Carry three swinging blades under a robotic mower at 2,300 rpm, in either direction; 6,000 a year. Heights count from the blades' underside, upward. The motor's hub has a 16 mm spigot from 11 to 15 mm and above it a flange, 48 mm across, with three M4 threads on a 34 mm circle for countersunk screws. The blades, 0.6 mm thick, pivot on a 180 mm circle. Their M4 shoulder screws seat at 1 mm height in heat-set inserts, 8 mm long, for 5 mm holes. Each blade pulls outward with 16 N. A bearing housing that turns separately fills the middle from below: 32 mm across up to 9.5 mm, and 47 mm up to 4 mm. The chassis leaves 248 mm of diameter, and its floor is 27 mm up. Wet grass, stones and grit fly about.

The bearing housing forces the middle up while the blades stay low, so the disc is a shallow hat. Its centre is 4 mm thick with its underside at 11 mm, which clears the housing by 1.5 mm. A cone leads down to a flat ring 3.2 mm thick at 1 mm height. That leaves a 0.6 mm blade 0.4 mm of play to swing.

PA6-GF30 is stiff, takes knocks from stones and moulds in one shot with bosses and ribs. A wall round the edge, about 213 mm across, rises to 13 mm; this and twelve ribs of 1.6 mm keep the thin ring flat. They point up, away from the blades, and the edge stays well inside the chassis. The insert bosses are 11 mm across, which leaves 3 mm of wall round each hole, and the holes are blind, so grit can't get in from above.

CAD program (CadQuery, mm):

```python
"""Cutting disc."""

import math
import cadquery as cq

DRAFT = 1.0
FINE = 0.6  # the draft on ribs
BLADE_CIRCLE = 180
BLADES = 3
CUTTING_DISC_D = 212
SCREW_CIRCLE = 34
DISC_HUB = [(5, 0.2, 8), (6.8, 8, 11), (8, 11, 15), (24, 15, 21), (11, 21, 29.5)]  # radius, from, to


def slope(angle=DRAFT):
    return math.tan(math.radians(angle))


def rib(length, tip, root, thick=1.3):
    """A straight rib along x, thick at its tip, with draft."""
    grow = 2 * (tip - root) * slope(FINE)
    return (
        cq.Workplane("XY", origin=(0, 0, root))
        .rect(length + grow, thick + grow)
        .workplane(offset=tip - root)
        .rect(length, thick)
        .loft(ruled=True)
        .val()
    )


def turned(profile):
    """A half section (radius, z), revolved about the upright axis."""
    return cq.Workplane("XZ").polyline(profile).close().revolve(360, (0, 0, 0), (0, 1, 0))


r, pilot = CUTTING_DISC_D / 2, DISC_HUB[2]

disc = turned([(pilot[0] + 0.1, pilot[1]), (30, pilot[1]), (56, 1), (r - 1, 1), (r, 2), (r + 0.4, 13), (r - 2.2, 13), (r - 2.8, 4.2), (56.6, 4.2), (30.6, pilot[2]), (pilot[0] + 0.1, pilot[2])])

# pivot bosses
boss = cq.Solid.makeCone(5.5 + 9 * slope(), 5.5, 9, cq.Vector(0, 0, 3), cq.Vector(0, 0, 1))
disc = disc.union(
    cq.Workplane("XY")
    .polarArray(BLADE_CIRCLE / 2, 0, 360, BLADES)
    .eachpoint(lambda loc: boss.moved(loc), True)
)

# radial ribs
inner, outer = 48, r - 1.5
spoke = rib(outer - inner, 9, 3, 1.6)
disc = disc.union(
    cq.Workplane("XY")
    .polarArray((inner + outer) / 2, 15, 360, 12)
    .eachpoint(lambda loc: spoke.moved(loc), True)
)

# clear the hollow underside
disc = disc.cut(turned([(0, 0), (56, 0), (56, 1), (30, pilot[1]), (0, pilot[1])]))

# pivot holes
disc = disc.cut(
    cq.Workplane("XY", origin=(0, 0, 1))
    .polarArray(BLADE_CIRCLE / 2, 0, 360, BLADES)
    .circle(2.5)
    .extrude(9)
)

# screw holes, countersunk from below
underside = cq.Plane(origin=(0, 0, pilot[1]), xDir=(1, 0, 0), normal=(0, 0, -1))
disc = (
    disc.copyWorkplane(cq.Workplane(underside))
    .polarArray(SCREW_CIRCLE / 2, 60, 360, 3)
    .cskHole(4.5, 9, 90)
)

result = disc
```
